A costume helmet of about 2 kg plugs into a ring on the suit's collar, and its wearer takes it off himself. Design the collar's ring.

Datum: the ring's axis and lower face; angles count from the front.

- Below: a flat collar flange with a 250 mm opening for the head. Six M4 screws come up through it on a radius of 134.5, at 55°, 115° and 160° on both sides.
- Above: the helmet's spigot, 260 in diameter, ends 4 above the datum. Its flange, 278 across, rests 18 above it.
- Lock: an index plunger with an M8 x 1 body, radial at the front, 10 up.
- Two ball plungers, M6 x 14, radial at 140° on both sides, 10 up.
- A chin guard stands at a radius of 140.
- The ring is in view and is used many times a day, often at a slant.
- 5 a year.

Fine threads, a sliding fit and daily use call for metal. 6061-T6 is light, turns well and takes a black anodised coat.

The ring is 278 outside, level with the helmet's flange and 1 mm inside the chin guard. It is 18 high. The socket is 260.8, which gives the spigot 0.4 all round, so it goes in at a slant without jamming. A 1 mm chamfer at the mouth leads it in. At the foot a lip 3 high reaches in to the 250 opening and ends 1 mm below the spigot, so the helmet always rests on its flange.

That leaves a wall of 8.6. The six M4 threads run up through it. The M8 x 1 and the two M6 threads cross it at 10 up, and their bodies can be set to depth.

Two grooves, 2 wide and 1 deep, decorate the outside.

The part in FreeCAD (millimetres):

```python
"""Neck ring."""

import math
import FreeCAD as App
import Part
from FreeCAD import Vector

NECK_BORE, NECK_D, NECK_HIGH, NECK_LIP, NECK_PLAY = 250, 278, 18, 3, 0.4
NECK_GROOVES, NECK_GROOVE = (3, 9), (2, 1)  # heights; width and depth
SPIGOT_D = 260
NECK_SCREW_R, NECK_SCREWS, LATCH_Z = 134.5, (55, 115, 160), 10  # angles from the front
DETENT_AT = 140
DETENT = (6, 14)
LATCH_THREAD = 15
LATCH_CLEAR = 0.8


def polar(radius, angle):
    return radius * math.cos(math.radians(angle)), radius * math.sin(math.radians(angle))


def turned(profile):
    """A round piece from its half section (radius, z)."""
    points = [Vector(r, 0, z) for r, z in profile]
    face = Part.Face(Part.makePolygon(points + points[:1]))
    return face.revolve(Vector(0, 0, 0), Vector(0, 0, 1), 360)


LATCH_R = SPIGOT_D / 2 + LATCH_CLEAR + LATCH_THREAD


def round_neck(radius, z, angles):
    """Points around the neck ring, at those angles on both sides."""
    return [Vector(s * polar(radius, a)[1], -polar(radius, a)[0], z) for a in angles for s in (1, -1)]


def neck_screws():
    return round_neck(NECK_SCREW_R, 0, NECK_SCREWS)


def neck_ring_profile():
    bore, seat, r = NECK_BORE / 2, SPIGOT_D / 2 + NECK_PLAY, NECK_D / 2
    width, depth = NECK_GROOVE
    profile = [(bore, 0), (r, 0)]
    for z in NECK_GROOVES:
        profile += [(r, z), (r - depth, z), (r - depth, z + width), (r, z + width)]
    profile += [(r, NECK_HIGH - 2), (r - 2, NECK_HIGH), (seat + 1, NECK_HIGH), (seat, NECK_HIGH - 1), (seat, NECK_LIP), (bore, NECK_LIP)]
    return profile


neck = turned(neck_ring_profile())

holes = [Part.makeCylinder(4 / 2, NECK_HIGH, point) for point in neck_screws()]
depth = LATCH_THREAD + 2
holes.append(Part.makeCylinder(8 / 2, depth, Vector(0, depth - LATCH_R, LATCH_Z), Vector(0, -1, 0)))  # M8 x 1 for the latch
for point in round_neck(NECK_D / 2 - 10, LATCH_Z, [DETENT_AT]):
    holes.append(Part.makeCylinder(DETENT[0] / 2, 11, point, Vector(point.x, point.y, 0)))

result = neck.cut(holes).removeSplitter()
Part.show(result)
```
